This case holds the motor and gears of a mower's right wheel, 30,000 a year. In mm from the wheel axle: x forward, z up, y outward from the chassis face.
- Chassis posts for 3.9 screws through cover and case, x/z: 97/54.5, 111/5.5, 40/−34, −35/−30, −38/25.
- Motor at 73/22, flange at y 0: pilot Ø16, four M3 on Ø28. Round it a chassis collar, Ø44 to 52.5, seals on a foam ring 46 × 52 × 3, squeezed to 1.9.
- Gear pins Ø6 × 28, feet at y 1.5: first 44.3/13.3, second 19.3/40.6.
- Gears: first pin, tip radius 25, y 6.5–11.5; second, 30.7, y 12.3–18.3; axle, 37.1, y 19–26.
- Bearing 26 × 8 on the axle from y 3.5.
- The cover, at y 28.8, holds both pins' outer ends; gasket 2, squeezed to 1.3. Three 2.9 screws hold it to the case, x/z: 100.5/29, 82/−5, 67/50.
- Loads: 65 N on the bearing, 95 N on the second pin.
- Grease inside, rain outside.

The gears need steady centre distances under load and in grease, so I mould the case in glass-filled PA6. Walls are 3.2 mm with 0.7° draft, wrapped closely round the three chambers; the axle gear has about 1.6 mm of room.

Moulding alone won't hold a bearing fit, so the seat is bored to 25.95 mm afterwards.

The second pin is pressed into a seat over 10 mm deep. If the first were pressed too, a difference in shrinkage between case and cover could keep them from closing. It stands in a slot 0.6 mm longer than wide, which points at the second pin, and the cover holds it.

Five ears stand 1.3 mm above the rim. The cover is clamped on them, so they set the gasket's squeeze and keep screw force off the foam.

A groove 1.9 mm deep round the motor takes the foam ring.

The model, in build123d:

```python
"""Right gear case.

Here x runs backward and y up, with the wheel axle at x 0, y 84. The case is drawn as the left one, outward along +z
from the chassis face at z 100, and mirrored at the end, so that the right one runs outward along -z from z -100.
"""

import math
from functools import cache
from build123d import *

DRAFT = 0.7
LEAD_IN = 0.5  # chamfer at the mouth of a seat
CLEAR = 4.4
SMALL_BOSS, SMALL_PILOT, SMALL_CLEAR = 6.5, 2.3, 3.3  # for thread-forming screws 2.9
GASKET_GAP = 1.3
AXLE, MOTOR_AXIS = (0, 84), (-73, 106)
STAGES = [(0.8, 14, 61), (1, 14, 60), (1.25, 14, 58)]  # module, pinion, wheel
STAGE_H = [(106.5, 111.5), (112.3, 118.3), (119, 126)]  # faces of the three wheels
CASE_BACK = 100
CASE_FLOOR = 103.5
COVER_IN = 128.8
CASE_TOP = COVER_IN - GASKET_GAP
CASE_R, CASE_WALL, EAR_R = (37, 35.5, 42), 3.2, 5.5  # round the motor, the second pin and the axle
CASE_EARS = [(-97, 138.5), (-111, 89.5), (-40, 50), (35, 54), (38, 109)]
COVER_SCREWS = [(-100.5, 113), (-82, 79), (-67, 134)]
GEAR_PIN, PIN_FOOT, PIN_SLOT = (6, 28), 101.5, 0.6  # the first pin's slot is so much longer than wide
WHEEL_MOTOR_PILOT = 16
WHEEL_MOTOR_PCD = 28
MOTOR_SEAL, MOTOR_SEAL_GAP = (46, 52, 3), 1.9  # closed-cell foam: bore, outside and free thickness; squeezed
BEARING = (10, 26, 8)
BEARING_SEAT = BEARING[1] - 0.05


def tan(degrees):
    return math.tan(math.radians(degrees))


def polar(r, degrees, about=(0, 0)):
    return (about[0] + r * math.cos(math.radians(degrees)), about[1] + r * math.sin(math.radians(degrees)))


def outline(corners, inset=0.0, z=0.0, plane=Plane.XY):
    """A face through corners (x, y, radius), drawn in by inset."""
    points = [Vector(c[0], c[1]) for c in corners]
    hand = math.copysign(1, sum(a.cross(b).Z for a, b in zip(points, points[1:] + points[:1])))
    runs = []
    for before, here, after, corner in zip(points[-1:] + points[:-1], points, points[1:] + points[:1], corners):
        a, b = (here - before).normalized(), (after - here).normalized()
        here += Vector(-a.Y - b.Y, a.X + b.X) * (hand * inset / (1 + a.dot(b))) + Vector(0, 0, z)
        if len(corner) > 2 and corner[2]:
            half = math.acos(a.dot(b)) / 2
            radius = corner[2] - inset * hand * math.copysign(1, a.cross(b).Z)
            reach = radius * math.tan(half)
            runs.append([here - a * reach, here + (b - a).normalized() * radius * (1 / math.cos(half) - 1), here + b * reach])
        else:
            runs.append([here])
    edges = []
    for run, following in zip(runs, runs[1:] + runs[:1]):
        edges += [Edge.make_three_point_arc(*run)] if len(run) > 1 else []
        edges.append(Edge.make_line(run[-1], following[0]))
    return plane.location * Face(Wire(edges))


def bosses(places, d, tip, root, draft=DRAFT, mode=Mode.ADD, plane=Plane.XY):
    """Round bosses, d across at the height tip and wider toward root; subtracted, they are drafted pockets."""
    low, high = sorted((tip, root))
    radii = [d / 2 + abs(z - tip) * tan(draft) for z in (low, high)]
    with Locations(*(plane.location * Pos(p[0], p[1], (low + high) / 2) for p in places)):
        Cone(*radii, high - low, mode=mode) if draft else Cylinder(d / 2, high - low, mode=mode)


def holes(places, d, start, end, plane=Plane.XY):
    bosses(places, d, start, end, 0, Mode.SUBTRACT, plane)


def cored(places, d, mouth, end, plane=Plane.XY):
    """Deep moulded holes, drafted from their mouths; d across half-way in."""
    bosses(places, d - abs(end - mouth) * tan(0.55), end, mouth, 0.55, Mode.SUBTRACT, plane)


def lead_ins(places, d, mouth, way, size=LEAD_IN, plane=Plane.XY):
    """Chamfers the mouths of holes; way is 1 where the holes run upward from there, and -1 where downward."""
    bosses(places, d - 0.2, mouth + way * (size + 0.1), mouth, 45, Mode.SUBTRACT, plane)


def turned(profile):
    """A body of revolution about z from corners (r, z, radius)."""
    return Solid.revolve(outline(profile, plane=Plane.XZ), 360, Axis.Z)


def edges_at(shape, z):
    """The level edges of a shape at the height z."""
    return ShapeList(edge for edge in shape.edges() if all(abs((edge @ t).Z - z) < 0.01 for t in (0, 0.5, 1)))


def rounded(block, z, radius):
    """A block whose level edges at the height z are rounded."""
    return block.fillet(radius, edges_at(block, z))


def bearing_to(a, b):
    return math.degrees(math.atan2(b[1] - a[1], b[0] - a[0]))


CENTRES = [module * (pinion + wheel) / 2 for module, pinion, wheel in STAGES]
FIRST_PIN = polar(CENTRES[0], bearing_to(MOTOR_AXIS, AXLE), MOTOR_AXIS)
SPAN = math.dist(FIRST_PIN, AXLE)
SECOND_PIN = polar(CENTRES[2], bearing_to(AXLE, FIRST_PIN) - math.degrees(math.acos((CENTRES[2] ** 2 + SPAN**2 - CENTRES[1] ** 2) / (2 * CENTRES[2] * SPAN))), AXLE)
WHEEL_MOTOR_SCREWS = [polar(WHEEL_MOTOR_PCD / 2, 30 + 90 * k, MOTOR_AXIS) for k in range(4)]


def case_outline(inset, z):
    """The belt round the three chambers of the gear case."""
    rounds = [(place, r - inset) for place, r in zip((MOTOR_AXIS, SECOND_PIN, AXLE), CASE_R)]
    ways = [bearing_to(a, b) + math.degrees(math.acos((ra - rb) / math.dist(a, b))) for (a, ra), (b, rb) in zip(rounds, rounds[1:] + rounds[:1])]
    edges = []
    for k, (place, r) in enumerate(rounds):
        come, go, (following, r_next) = ways[k - 1], ways[k], rounds[(k + 1) % 3]
        edges.append(Edge.make_three_point_arc(polar(r, come, place), polar(r, come - (come - go) % 360 / 2, place), polar(r, go, place)))
        edges.append(Edge.make_line(polar(r, go, place), polar(r_next, go, following)))
    return Pos(0, 0, z) * Wire(edges)


def case_block(inset, wide, narrow):
    return Solid.make_loft([case_outline(inset, wide), case_outline(inset + abs(wide - narrow) * tan(DRAFT), narrow)], ruled=True)


@cache
def make_left_gear_case():
    seal_r, groove = MOTOR_SEAL[0] / 2, CASE_BACK + MOTOR_SEAL_GAP
    slot_mouth, seat_mouth = (low - 0.3 for low, high in STAGE_H[:2])
    with BuildPart() as case:
        add(case_block(0, CASE_TOP, CASE_BACK))
        bosses(CASE_EARS, 2 * EAR_R - 0.7, CASE_BACK, CASE_TOP)
        # The ears stand proud of the wall: the cover is clamped on them, and they locate the gasket
        bosses(CASE_EARS, 2 * EAR_R - 0.4, COVER_IN, CASE_TOP)
        add(case_block(-0.2, COVER_IN + 1, CASE_TOP), mode=Mode.SUBTRACT)
        add(rounded(case_block(CASE_WALL, CASE_TOP, CASE_FLOOR), CASE_FLOOR, CASE_WALL / 2), mode=Mode.SUBTRACT)
        bosses(COVER_SCREWS, SMALL_BOSS, COVER_IN, CASE_FLOOR - 1)
        bosses([AXLE], BEARING[1] + 6.4, CASE_FLOOR + BEARING[2], CASE_FLOOR - 1)
        fillet(case.edges(Select.NEW), CASE_WALL / 2)
        for place, mouth in ((FIRST_PIN, slot_mouth), (SECOND_PIN, seat_mouth)):
            bosses([place], GEAR_PIN[0] + 5, mouth, CASE_FLOOR - 1)
        lead_ins([SECOND_PIN], GEAR_PIN[0] - 0.05, seat_mouth, -1, 0.4)
        holes([SECOND_PIN], GEAR_PIN[0] - 0.05, PIN_FOOT, seat_mouth)
        # The first pin is held by the cover's long seat; here it stands in a slot that points at the second, so that the case shuts however its halves shrink
        with BuildSketch(Plane.XY.offset(PIN_FOOT)), Locations(FIRST_PIN):
            SlotCenterToCenter(PIN_SLOT, GEAR_PIN[0] + 0.02, bearing_to(FIRST_PIN, SECOND_PIN))
        extrude(amount=slot_mouth - PIN_FOOT, mode=Mode.SUBTRACT)
        chamfer(edges_at(case, slot_mouth).sort_by_distance((*FIRST_PIN, slot_mouth))[:4], 0.4)
        holes([AXLE], BEARING_SEAT, CASE_FLOOR, CASE_TOP)
        holes([AXLE], 19, CASE_FLOOR - 1, CASE_TOP)
        lead_ins([AXLE], BEARING_SEAT, CASE_FLOOR + BEARING[2], -1)
        cored(CASE_EARS, CLEAR + 0.1, CASE_BACK, COVER_IN)
        cored(COVER_SCREWS, SMALL_PILOT - 0.1, COVER_IN, CASE_FLOOR)
        holes([MOTOR_AXIS], WHEEL_MOTOR_PILOT + 0.1, CASE_BACK, CASE_FLOOR)
        lead_ins([MOTOR_AXIS], WHEEL_MOTOR_PILOT + 0.1, CASE_BACK, 1)
        holes(WHEEL_MOTOR_SCREWS, SMALL_CLEAR, CASE_BACK, CASE_FLOOR)
        add(Pos(*MOTOR_AXIS) * turned([(seal_r - 0.2, CASE_BACK), (seal_r + 3.2, CASE_BACK), (seal_r + 3.1, groove), (seal_r - 0.1, groove)]), mode=Mode.SUBTRACT)
    return case.part


piece = make_left_gear_case()
about = Plane.XY

with BuildPart() as twin:
    add(piece)
    mirror(about=about, mode=Mode.REPLACE)

result = twin.part
```
